- Square sleeves sit over the cross beams of a bin lift, and M8 screws press on the beam inside to stop them rattling. This part gives one screw its thread.
- Sleeve: 68 mm square outside, 3.5 mm wall, with about 54 mm of flat on each face. It has a 9 mm hole for each screw; holes are 80 mm apart.
- A thin lock nut, 13 mm across flats, is tightened down on the part.
- The screw is 20 mm long and must still reach the beam, 4.5 mm below the sleeve's outer face.
- Vibration, rain and mud.
- Eighteen per machine, 2,160 a year.

The sleeve's own wall would give an M8 screw only 3.5 / 1.25 = 2.8 turns of thread. An 8 mm plate gives 6.4 turns, a full diameter, which is enough for a clamping screw in steel.

The pad is 24 mm square with 5 mm corner radii, laser-cut from S355 and tapped M8 through its middle. It is welded to the sleeve over the 9 mm hole. Its width leaves a margin of at least 4 mm round the lock nut, so the weld bead stays clear of the nut's seat. It also sits well within the sleeve's flat.

From the top of the pad to the beam is 12.5 mm. The 20 mm screw therefore has 7.5 mm left for the 4 mm lock nut and some adjustment. Pad and sleeve are painted together.

CAD program (FreeCAD, mm):

```python
"""Sleeve pad."""

import FreeCAD as App
import Part
from FreeCAD import Vector

PAD_W = 24
PAD_T = 8


def screw_pad():
    """Welded to a thin wall, to give an M8 screw its length of thread."""
    pad = Part.makeBox(PAD_W, PAD_W, PAD_T, Vector(-PAD_W / 2, -PAD_W / 2, 0))
    corners = [e for e in pad.Edges if abs(e.CenterOfMass.z - PAD_T / 2) < 0.01]
    pad = pad.makeFillet(5, corners)
    return pad.cut(Part.makeCylinder(8 / 2, PAD_T + 2, Vector(0, 0, -1)))


def make_sleeve_pad():
    return screw_pad()


result = make_sleeve_pad()
Part.show(result)
```
